Cables that pass through a robot's hollow joints must be held exactly on the joint's axis, where they twist and don't swing. One bracket should serve two joints. Each cable clip has a flat foot 15 mm wide and one M6 screw.

Joint one, from its axis and a cover plate: two M5 threads in the plate, 30 mm apart on a line that passes 29 mm from the axis. The clip's foot stands parallel to the axis, 11 mm from it, with its screw 52 mm above the plate.

Joint two, from its axis and a motor's back: two M5 threads in the back, 30 mm apart on a line that passes 61 mm from the axis. The clip's foot is 9 mm from the axis, its screw 15 mm forward of the back, beside the motor, whose side is 35 mm from the axis.

In both, the clip's screw lies midway between the threads. The clip holds its cables 20 mm to the side of that screw, so the threads stand 5 mm and 35 mm to one side of the axis. The cables twist up to 180° each way. Sharp edges would cut them. 3,000 a year.

Both places ask for the same right angle, used in opposite ways. From the outer corner, joint one needs 29 - 11 = 18 mm to its threads and 52 mm to the clip. Joint two needs 61 - 9 = 52 mm to its threads and, with 3 mm of sheet behind the motor, 15 + 3 = 18 mm to the clip.

So each leg gets the same pattern at its own distance: an M6 thread for the clip between two 5.5 mm holes, 30 mm apart. Whichever leg isn't screwed down carries the clip.

The bracket is laser-cut from 3 mm mild steel S235 and folded once, with a 3 mm inner radius. That thickness gives the clip's screw three turns of thread, enough for a light pull. A width of 48 mm leaves 9 mm beyond the outer holes' centres, and each leg runs 10 mm past its holes.

The outer corners are rounded and the whole piece is tumbled, so no edge can chafe a cable. Zinc plating follows.

The model, in build123d:

```python
"""Harness bracket. The short leg lies along +X and the long one along +Z."""

import math
from collections import namedtuple
from types import SimpleNamespace as Sizes
from build123d import *

Land = namedtuple("Land", "name side corners top floor band", defaults=(0,))  # a flat; band: only a rim so wide stands there
Seat = namedtuple("Seat", "name side spots d top floor cored fit", defaults=(0, False))  # round; a fit has a lead-in at its top
DRILL_POINT = 140
Holes = namedtuple("Holes", "name side spots d top floor kind point", defaults=("drill", DRILL_POINT))  # drill, ream or tap
LEAD_IN = 0.5
PITCH = {3: 0.5, 4: 0.7, 5: 0.8, 6: 1, 8: 1.25, 10: 1.5, 12: 1.75, 32: 1.5}
CLEAR = {3: 3.4, 4: 4.5, 5: 5.5, 6: 6.6, 8: 9, 10: 11, 12: 13.5, 16: 18.5}
HARNESS_BRACKET = Sizes(thick=3, width=48, long=52, short=18, end=10, holes=30)
HARNESS_BRACKET_CUTS = [Holes("clip screw", side, [at], 6, 0, HARNESS_BRACKET.thick + 2 * PITCH[6], "tap") for side, at in (("-Z", (HARNESS_BRACKET.short, 0)), ("-X", (0, HARNESS_BRACKET.long)))]


def level(axis, at):
    """The sketch plane across an axis."""
    return {"X": Plane.YZ.offset(at), "Y": Plane.XZ.offset(-at), "Z": Plane.XY.offset(at)}[axis[-1]]


def point(axis, spot, at):
    return level(axis, at).from_local_coords(tuple(spot))


def bends(corners, inset=0, least=1):
    """Start, middle and end of each rounded corner of an outline, which is first moved inward by inset."""
    spots = [Vector(c[0], c[1]) for c in corners]
    way = math.copysign(1, sum(a.cross(b).Z for a, b in zip(spots, spots[1:] + spots[:1])))
    out = []
    for k, p in enumerate(spots):
        a, b = (p - spots[k - 1]).normalized(), (spots[(k + 1) % len(spots)] - p).normalized()
        half = math.atan2(a.cross(b).Z, a.dot(b)) / 2 * way
        inward = Vector(0, 0, way).cross(a + b).normalized()
        p, r = p + inward * (inset / math.cos(half)), (*corners[k], 0)[2]
        r = r and max(r - math.copysign(1, half) * inset, least)
        reach = r * abs(math.tan(half))
        out.append((p - a * reach, p + inward * math.copysign(r / math.cos(half) - r, half), p + b * reach))
    return out


def outline(corners, inset=0):
    arcs, edges = bends(corners, inset), []
    for (start, middle, end), following in zip(arcs, arcs[1:] + arcs[:1]):
        if (end - start).length > 1e-6:
            edges.append(Edge.make_three_point_arc(start, middle, end))
        if (following[0] - end).length > 1e-6:
            edges.append(Edge.make_line(end, following[0]))
    return Wire(edges)


def sketch(axis, at, corners, inset=0):
    return level(axis, at) * Face(outline(corners, inset))


def half_section(profile):
    """The sketch of a round piece about Z, from corners (r, z)."""
    return sketch("Y", 0, profile)


def rod(axis, profile, at=(0, 0)):
    """A round body along an axis, from corners (r, place on the axis)."""
    along = point(axis, (0, 0), 1)
    return Plane(point(axis, at, 0), x_dir=(0, 0, -1) if axis[-1] != "Z" else (-1, 0, 0), z_dir=along) * Solid.revolve(half_section(profile), 360, Axis.Z)


def peg(axis, at, d, start, end, draft=0):
    return rod(axis, [(0, start), (d / 2 + abs(end - start) * math.tan(math.radians(draft)), start), (d / 2, end), (0, end)], at)


def prism(axis, corners, start, end, inset=0):
    return Solid.extrude(sketch(axis, start, corners, inset), point(axis, (0, 0), end - start))


def drill_depth(cut):
    """How far the drill's full diameter goes in ahead of a tap or reamer."""
    return abs(cut.top - cut.floor) + {"drill": 0, "ream": 1, "tap": 2 * PITCH.get(cut.d, 0)}[cut.kind]


def drill_size(cut):
    return {"drill": cut.d, "ream": round(cut.d - 0.2, 1), "tap": round(cut.d - PITCH.get(cut.d, 0) + 0.001, 1)}[cut.kind]


def removed(cut):
    """The solids that a machined feature takes away."""
    out = 1 if cut.side[0] == "+" else -1
    if isinstance(cut, Land):
        return [prism(cut.side, cut.corners, cut.floor, cut.top + out * 0.2)]
    r, top = cut.d / 2, cut.top + out * 0.2
    if isinstance(cut, Seat):
        mouth = [(r, cut.top - out * LEAD_IN), (r + LEAD_IN + 0.2, top)] if cut.fit else [(r, top)]
        profile = [(0, cut.floor), (r, cut.floor), *mouth, (0, top)]
    else:
        core, end = drill_size(cut) / 2, cut.top - out * drill_depth(cut)
        step = [] if cut.kind == "drill" else [(core, cut.floor), (r, cut.floor)]
        profile = [(0, end - out * core / math.tan(math.radians(cut.point / 2))), (core, end), *step, (r, top), (0, top)]
    return [rod(cut.side, profile, spot) for spot in cut.spots]


def machine(cuts):
    """Cuts the lands and seats one by one, then the holes of each kind, out of the part that is being built."""
    for cut in cuts:
        if not isinstance(cut, Holes):
            add(removed(cut), mode=Mode.SUBTRACT, clean=False)
    for kind in ("drill", "ream", "tap"):
        if holes := [hole for cut in cuts if isinstance(cut, Holes) and cut.kind == kind for hole in removed(cut)]:
            add(holes, mode=Mode.SUBTRACT, clean=False)


b = HARNESS_BRACKET

t, short, long = b.thick, b.short + b.end, b.long + b.end
with BuildPart() as bracket:
    extrude(sketch("Y", -b.width / 2, [(0, 0, 2 * t), (short, 0), (short, t), (t, t, t), (t, long), (0, long)]), b.width, dir=(0, 1, 0))
    fillet(bracket.edges().filter_by(Axis.Z).group_by(Axis.X)[-1] + bracket.edges().filter_by(Axis.X).group_by(Axis.Z)[-1], t)
    for y in (-b.holes / 2, b.holes / 2):
        add([peg("Z", (b.short, y), CLEAR[5], 0, t), peg("X", (y, b.long), CLEAR[5], 0, t)], mode=Mode.SUBTRACT)
    machine(HARNESS_BRACKET_CUTS)

result = bracket.part
```
